Six M4 screws with 7 mm heads, on a 17 mm circle, hold a thin steel cup to an output ring. This part goes under their heads and spreads their force over the cup's boss. Take the boss's inner face as zero. The boss is Ø23 and 2.4 mm thick, with an 11 mm bore, and the output ring behind it has a bore of 11 H7; the two must be centred on each other.

Outside Ø23 the cup's floor, flush with the boss, is only 0.24 mm thick, thins to 0.14 mm at Ø28 and flexes at each turn, so nothing may touch it. Three loose Ø2.5 dowels on 15 mm, each midway between two screws, end 0.2 mm inside the boss and must not fall out. The cup's bore is 34 mm, and 10.8 mm are free toward the motor, screw heads included. Each screw pulls 5.6 kN, and the joint passes 17 Nm. We need 3,000 a year.

The screw heads reach out to Ø24, past the edge of the boss, yet the floor beyond must stay free. The washer therefore has two diameters. It bears on the boss over Ø22.8, with a rounded edge toward the flexing floor. Its rim of Ø27.5 stands 0.5 mm back and supports the whole of each head. It is 2 mm thick in all, which leaves room for the heads.

A spigot of Ø10.98 rises 5.4 mm: 2.4 mm through the boss and 3 mm into the output ring, so one surface centres both. The flat face between spigot and edge covers the dowel holes and shuts the dowels in.

Six clamped screws press hard on a small part, so it is 42CrMo4, turned from tempered bar and drilled with six 4.5 mm holes. Its centre has an 8 mm bore.

The model, in CadQuery:

```python
"""Clamp washer. Spreads the screws' force over the cup's boss and keeps the dowels in; its spigot centres the cup on the output ring."""

import cadquery as cq

M4_CLEAR = 4.5
EDGE = 0.3
OUTPUT_BORE = 11
CUP_PCD, CUP_N, CUP_ANGLE = 17, 6, 30
CLAMP_D, CLAMP_T, CLAMP_BORE = 22.8, 2, 8  # no wider than the boss
CLAMP_RIM_D, CLAMP_RELIEF = 27.5, 0.5  # seats the whole of each screw head, clear of the diaphragm
CLAMP_SPIGOT_H, CLAMP_PLAY = 5.4, 0.02

spigot = OUTPUT_BORE - CLAMP_PLAY
bottom = cq.Workplane("XY", origin=(0, 0, -CLAMP_T))

washer = bottom.circle(CLAMP_D / 2).extrude(CLAMP_T)
washer = washer.faces(">Z").edges().fillet(EDGE)  # no sharp edge toward the diaphragm
washer = washer.union(
    bottom.circle(CLAMP_RIM_D / 2).extrude(CLAMP_T - CLAMP_RELIEF).faces(">Z").edges().chamfer(EDGE)
)
washer = washer.union(
    cq.Workplane("XY").circle(spigot / 2).extrude(CLAMP_SPIGOT_H).faces(">Z").edges().chamfer(EDGE)
)

result = (
    washer.faces("<Z")
    .workplane(origin=(0, 0, -CLAMP_T))
    .hole(CLAMP_BORE)
    .polarArray(CUP_PCD / 2, CUP_ANGLE, 360, CUP_N)
    .hole(M4_CLEAR)
)
```
